A stirrer's controller case, folded from 2 mm steel, stands on one post. This part lies on the case floor, inside, and stiffens it there. Positions in mm: x to the left of the middle, seen from the front; y back from the front's outer face.

- Post socket: under the floor at (0, 48), 36 across. Its three M4 screws pass through this part at (0, 35) and (±11.3, 54.5).
- Load: 73 N in any direction at the case's top, 245 above the floor's underside.
- Fittings that need the bare floor: cord grip, 12.1 across, at (66, 55); fuse holder nut, 17.3 across, at (-62, 56); motor socket, 24 across, at (42, 26); earth washer, 8 across, at (-28, 30).
- Flat floor: x ±93, y 4 to 73. The way in is the open back, 158 wide between its side flanges.
- Dry inside; 300 a year, no press tools.

A push at the top bends the floor round the socket with 73 x 245 = 17.9 N m. A flat 4 mm plate is by itself (4/2)³ = 8 times as stiff as the 2 mm floor. It is laser cut from S235, which needs no tool and welds to the case; the two are then coated together.

The plate is a T. Its bar, 176 mm wide, runs from y = 40 to 73 and carries sideways pushes out towards the case's sides. A 40 mm tongue runs forward to y = 6, close to the front wall, between the motor socket and the earth stud. Even if the tongue took the whole moment, the stress at its screw hole would be 17,900 / (35.5 x 4²/6) = 190 N/mm², under the steel's 235. A strip of the floor that wide would see four times as much.

Two 22 mm holes leave the cord grip and the fuse holder's nut on the bare floor, with 2.3 mm round the nut. The plate is wider than the back opening, so it goes in tilted.

The model, in build123d:

```python
"""Case doubler, drawn upside down: x and y are the brief's, and z points down from its upper face."""

from math import cos, radians, sin
from build123d import *

COLUMN_X = 137
CASE_X = 89
DOUBLER_T, DOUBLER_W, DOUBLER_TONGUE, DOUBLER_HOLE = 4, 176, 40, 22
DOUBLER_IN = (6, 40, 73)
SPIGOT_PCD = 26
CORD_AT = (66, 55)
FUSE_AT = (-62, 56)
SPIGOT_AT = (0, COLUMN_X - CASE_X)
SPIGOT_SCREWS = [(SPIGOT_PCD / 2 * cos(radians(a)), SPIGOT_PCD / 2 * sin(radians(a))) for a in (60, 180, 300)]
SPIGOT_HOLES = [(SPIGOT_AT[0] + y, SPIGOT_AT[1] + x) for x, y in SPIGOT_SCREWS]

tip, front, rear = DOUBLER_IN
with BuildPart() as doubler:
    with BuildSketch() as outline:
        for width, start in ((DOUBLER_W, front), (DOUBLER_TONGUE, tip)):
            with Locations((0, (start + rear) / 2)):
                Rectangle(width, rear - start)
        fillet(outline.vertices(), 2)
        with Locations(CORD_AT, FUSE_AT):
            Circle(DOUBLER_HOLE / 2, mode=Mode.SUBTRACT)
        with Locations(*SPIGOT_HOLES):
            Circle(4.5 / 2, mode=Mode.SUBTRACT)
    extrude(amount=DOUBLER_T)

result = doubler.part
```
